- Carries a bell crank's arm plate and its toothed sector, and turns them on a fixed pin.
- Datum: pin axis, and the top face of the lower pivot plate. The upper plate's underside is 72 mm above.
- Bearings: two bushes for a 16 mm pin, 18 outside, 17 long overall, with a 24 × 1 flange and a small bend under it. About 1 mm of end play.
- Arm plate: 10 mm thick, underside at 42 mm.
- Sector: 8 mm thick, underside at 2 mm, turned 2.25 degrees from the arm.
- Both plates are cut to suit the hub and become one piece with it; their angle decides how the teeth mesh.
- Torque between sector and arm: up to 154 N·m, in a stall.
- Room: 22 mm radius, as the end of the other crank's arm swings past at mid-stroke. 80 a year.

The angle between arm and sector must be right before anything is welded, so I build it into the hub instead of a jig. The hub is turned from S355 bar, 36 mm across, and two seats are milled in one set-up. A groove 10.4 mm wide, 41 mm up from the hub's foot, takes the arm plate. A step 9 mm high at the foot takes the sector. Each ends in a flat 13 mm from the axis, the lower one turned by 2.25 degrees. Plate and sector slide on until the flats meet.

The length is 69 mm: 72 less two 1 mm flanges and 1 mm of play. The bore is 18 mm for the bushes and is reamed after welding, which would pull it out of round. Behind the flats 4 mm of wall remains. A 1 mm chamfer at each mouth clears the bend under the bush's flange.

The model, in OpenSCAD:

```openscad
// Left crank hub. z = 0 is its foot, 1 mm above the top face of the lower pivot plate; the arm runs along +X.

$fn = 96;
eps = 0.01;

TUBE_H = 50;
BEAM = 80;
PIVOT_D = 16;
PLATE_THIN = 8;
PLATE_THICK = 10;
AXIS_Z = TUBE_H + BEAM / 2;
ARM_GAP = 4;  // between the two crossing arms
HUB_D = 36;
HUB_END_PLAY = 1;
HUB_FLAT = 13;
HUB_GROOVE_PLAY = 0.4;
SECTOR_CIRCLE = 40;
SECTOR_Z = 52;
BUSH_WALL = 1;
BUSH_CHAMFER = BUSH_WALL;  // of each bush seat on the flange's side: it clears the bush's bend and leads it in
HUB_Z = TUBE_H + BUSH_WALL;
HUB_L = BEAM - PLATE_THIN - 2 * BUSH_WALL - HUB_END_PLAY;
HUB_STEP = SECTOR_Z + PLATE_THIN - HUB_Z;
HUB_GROOVE_W = PLATE_THICK + HUB_GROOVE_PLAY;
HUB_GROOVE = AXIS_Z + ARM_GAP / 2 - HUB_Z;
SECTOR_TURN = 90 / SECTOR_CIRCLE;  // a quarter of a pitch on each, so that tooth meets gap

// A plain ring with broken edges and chamfered mouths.
module sleeve(outside, bore, length, mouth, edge = 0.5) {
    ro = outside / 2;
    ri = bore / 2;
    rotate_extrude()
        polygon([
            [ri + mouth, 0], [ro - edge, 0], [ro, edge],
            [ro, length - edge], [ro - edge, length], [ri + mouth, length],
            [ri, length - mouth], [ri, mouth]
        ]);
}

difference() {
    sleeve(HUB_D, PIVOT_D + 2 * BUSH_WALL, HUB_L, BUSH_CHAMFER);

    translate([HUB_FLAT, -HUB_D / 2, HUB_GROOVE])
        cube([HUB_D, HUB_D, HUB_GROOVE_W]);

    rotate(SECTOR_TURN)
        translate([HUB_FLAT, -HUB_D / 2, -eps])
            cube([HUB_D, HUB_D, HUB_STEP + eps]);
}
```
